A tabletop humanoid robot has a servo in each shoulder that swings the arm fore and aft. This part closes one side of the torso and holds that servo. Datum: the shaft, where it crosses the servo's output face; sizes in mm.

- Servo: the case hangs below the shaft. Pilot holes for 2 mm tapping screws lie 20 below, 7 to each side, and 27 below on the centre line. A 12 mm collar stands 0.7 proud.
- The arm's disc, 19.5 across, turns 2.5 outside the face.
- Deck: underside 23 above; 2.3 holes 13.3 fore and aft, 3.2 inward.
- Front and rear torso plates: inner faces 20.25 from the shaft; 3.4 holes 24.5 below and 7 inward. Their screws can be reached from outside only.
- Load: 1.7 N m about the shaft at stall.
- Indoor use; 3,000 a year.

The part has to tie three neighbours at right angles to one servo face, which suits a single bent sheet. At 3,000 a year I laser cut it from 1 mm 5052-H32 and bend it, with no press tool.

The main face is 39.5 mm wide, which leaves 0.5 on each side between the torso plates. A 13 mm hole clears the collar. At stall the three servo screws share 1.7 N m about their own centre, and the worst takes 1700 × 7.4 / 131 = 96 N. On a 2 mm screw in 1 mm sheet that is 48 MPa of bearing pressure.

The top flange, 13 deep, lies under the deck and takes two M2 bolts. Two side tabs, 15 long and 14 deep, lie against the torso plates. Nobody can hold a nut there once the torso is closed, so each tab has a 4.2 hole for an M3 clinch nut. A notch 1.2 wide at each tab's upper end keeps the bend from tearing.

CAD program (CadQuery, mm):

```python
"""Shoulder plate. Origin on the shoulder axis at the outer face, y up, z inward."""

import math
import cadquery as cq

SHEET = 1
BEND_R = 1
BEND = SHEET + BEND_R  # from the start of a square bend to the outer face beyond it
RELIEF_W = 1.2
RELIEF_DEEP = RELIEF_W / 2
CORNER_R = 1
M2_HOLE = 2.3
CLINCH_HOLE = 4.2
CASE_H = 40.5
FACE = CASE_H / 2
RING_D = 12
PCD = 14
HORN_HOLES_AT = 20
HORN_SIDE = [(HORN_HOLES_AT, PCD / 2), (HORN_HOLES_AT, -PCD / 2), (HORN_HOLES_AT + PCD / 2, 0)]
SHOULDER_Z = 73
SIDE_X, SIDE_BOTTOM, SIDE_TOP_IN = 57.5, 41, 45.5
FRAME_W = 39.5
DECK_HIGH = 97
DECK_BOLT = (54.3, 13.3)
SIDE_TAB, SIDE_SCREW = (15, 14), (50.5, 48.5)


def fold(plane, start, width, height):
    """A square bend and its flange, drawn in section: the bend starts at a distance along the plane's x, the flange rises to a height."""
    diagonal = math.sqrt(0.5)
    return (
        cq.Workplane(plane)
        .moveTo(start, 0)
        .threePointArc((start + BEND * diagonal, BEND - BEND * diagonal), (start + BEND, BEND))
        .vLineTo(height)
        .hLine(-SHEET)
        .vLineTo(BEND)
        .threePointArc((start + BEND_R * diagonal, BEND - BEND_R * diagonal), (start, SHEET))
        .close()
        .extrude(width / 2, both=True)
    )


top, bottom = DECK_HIGH - SHEET - SHOULDER_Z - BEND, SIDE_BOTTOM - SHOULDER_Z
outside = SIDE_X + SHEET
tab_y, tab_top = bottom + SIDE_TAB[0] / 2, bottom + SIDE_TAB[0]
tab_start = FACE - BEND

# flat, with a relief above each side tab
plate = (
    cq.Workplane("XY")
    .moveTo(0, bottom)
    .hLineTo(tab_start)
    .vLineTo(tab_top)
    .threePointArc((tab_start - RELIEF_DEEP, tab_top + RELIEF_W / 2), (tab_start, tab_top + RELIEF_W))
    .hLineTo(FRAME_W / 2)
    .vLineTo(top)
    .hLineTo(0)
    .mirrorY()
    .extrude(SHEET)
)
plate = plate.cut(cq.Workplane("XY").circle((RING_D + 1) / 2).extrude(SHEET))
plate = plate.cut(
    cq.Workplane("XY")
    .pushPoints([(across, -down) for down, across in HORN_SIDE])
    .circle(M2_HOLE / 2)
    .extrude(SHEET)
)

# flange under the deck
flange = fold("YZ", top, FRAME_W, outside - SIDE_TOP_IN).edges("|Y and >Z").fillet(CORNER_R)
flange = flange.cut(
    cq.Workplane("XZ", origin=(0, top + BEND, 0))
    .pushPoints([(side * DECK_BOLT[1], outside - DECK_BOLT[0]) for side in (-1, 1)])
    .circle(M2_HOLE / 2)
    .extrude(SHEET)
)

# tabs to the torso plates
tab = (
    fold("XZ", tab_start, SIDE_TAB[0], SIDE_TAB[1])
    .translate((0, tab_y, 0))
    .edges("|X and >Z")
    .fillet(CORNER_R)
)
tab = tab.cut(
    cq.Workplane("YZ", origin=(FACE, 0, 0))
    .moveTo(tab_y, outside - SIDE_SCREW[0])
    .circle(CLINCH_HOLE / 2)
    .extrude(-SHEET)
)

result = plate.union(flange).union(tab).union(tab.mirror("YZ"))
```
